A recoil air hose stretches beside a vertical lift cylinder, and its lower end needs a holder that travels with the barrel. Use the cylinder's axis and the top face of its 112 mm square cap as datums. One M10 corner screw is available, 42 mm sideways and 42 mm back. The hose's vertical axis is 42 mm sideways and 91.3 mm back; its lower end plugs into an M20 bulkhead union whose mouth stands 21 mm above the plate it is mounted in. At the top of the lift, the upper fitting's mouth comes down to 120 mm above the cap. The coil is 50 mm across and 160 mm long when closed, and pulls with about 30 N when stretched. Make 150 a year.

With its foot level with the cap, the coil would have only 120 − 24 = 96 mm, and it needs 160 mm. I therefore drop the foot 167 mm below the cap's top face. That leaves 263 mm between the mouths, enough for the closed coil and its straight tails.

The shape is a Z: a top flange under the corner screw, a web down the barrel and a foot for the union. Two folds in one laser-cut strip make it, from 3 mm S355, 32 mm wide and zinc plated.

The web stands 3 mm off the cap's side and about 4 mm from the coil. The holes are 10.5 mm for the screw and 20.5 mm for the union.

The weakest section is across the screw hole: 30 N × 49 mm / 32 mm³ = 46 MPa.

The part in OpenSCAD (millimetres):

```openscad
// Coil bracket. It hangs from a corner screw of the top cap, and leaves the coil room to close up.
//
// x = 0 is the strip's middle, 42 mm sideways of the cylinder's axis; y runs back from that axis;
// z = 0 is the foot's underside, 167 mm below the cap's top face.

$fn = 96;
eps = 0.01;

BRACKET_T = 3;
STROKE = 1000;
CYL_W = 112;
CYL_CAP_H = 37;
CYL_PITCH = 84;
PISTON_H = 40;
SPINDLE_AF = 30;
NIPPLE_L = 70;
COIL_FOOT_Z = 1400;
CENTRE_Z = 372;
TUBE_W = 50;
SLEEVE_WALL = 4;
SLEEVE_W = 60;
SEAT_T = 20;
CYL_PLATE_T = 12;
SLEEVE_PLAY = (SLEEVE_W - 2 * SLEEVE_WALL - TUBE_W) / 2;
SLEEVE_Z = CENTRE_Z - SLEEVE_PLAY;
SEAT_Z = SLEEVE_Z + SLEEVE_W / 2;
SEAT_BLOCK_Z = SEAT_Z + SEAT_T;
CYL_PLATE_Z = SEAT_BLOCK_Z + SEAT_T;
CYL_Z = CYL_PLATE_Z + CYL_PLATE_T;
BARREL_L = STROKE + PISTON_H;
BARREL_Z = CYL_Z + CYL_CAP_H;
CYL_TOP = BARREL_Z + BARREL_L + CYL_CAP_H;
ELBOW_H = 15.5;

function arc(centre, r, from, to, steps = $fn / 4) =
    [for (i = [0:steps])
        let (a = from + (to - from) * i / steps)
        centre + r * [cos(a), sin(a)]];

module peg(d, point, length) {
    translate(point) cylinder(d = d, h = length);
}

// The section, in y and z, of sheet that lies to the left of the points; every bend has an inside radius r.
module folded(points, t, r) {
    top_bend = points[1] - [r, r];
    foot_bend = points[2] + [r + t, r + t];
    polygon(concat(
        [points[0]],
        arc(top_bend, r, 90, 0),
        arc(foot_bend, r + t, 180, 270),
        [points[3], points[3] + [0, t]],
        arc(foot_bend, r, 270, 180),
        arc(top_bend, r + t, 0, 90),
        [points[0] + [0, t]]
    ));
}

COIL_REACH = SPINDLE_AF / 2 + NIPPLE_L + ELBOW_H;
COIL_AT = [-CYL_PITCH / 2, sqrt(pow(COIL_REACH, 2) - pow(CYL_PITCH / 2, 2))];
COIL_BRACKET_W = 32;
UNION_D = 20;
COIL_BRACKET = [
    [CYL_PITCH / 2 - 12, CYL_TOP - COIL_FOOT_Z],
    [CYL_W / 2 + BRACKET_T, CYL_TOP - COIL_FOOT_Z],
    [CYL_W / 2 + BRACKET_T, 0],
    [COIL_AT[1] + COIL_BRACKET_W / 2, 0]
];

difference() {
    rotate([90, 0, 90])
        linear_extrude(height = COIL_BRACKET_W, center = true)
            folded(COIL_BRACKET, BRACKET_T, BRACKET_T);
    peg(UNION_D + 0.5, [0, COIL_AT[1], -eps], BRACKET_T + 2 * eps);
    peg(10.5, [0, CYL_PITCH / 2, CYL_TOP - COIL_FOOT_Z - eps], BRACKET_T + 2 * eps);
}
```
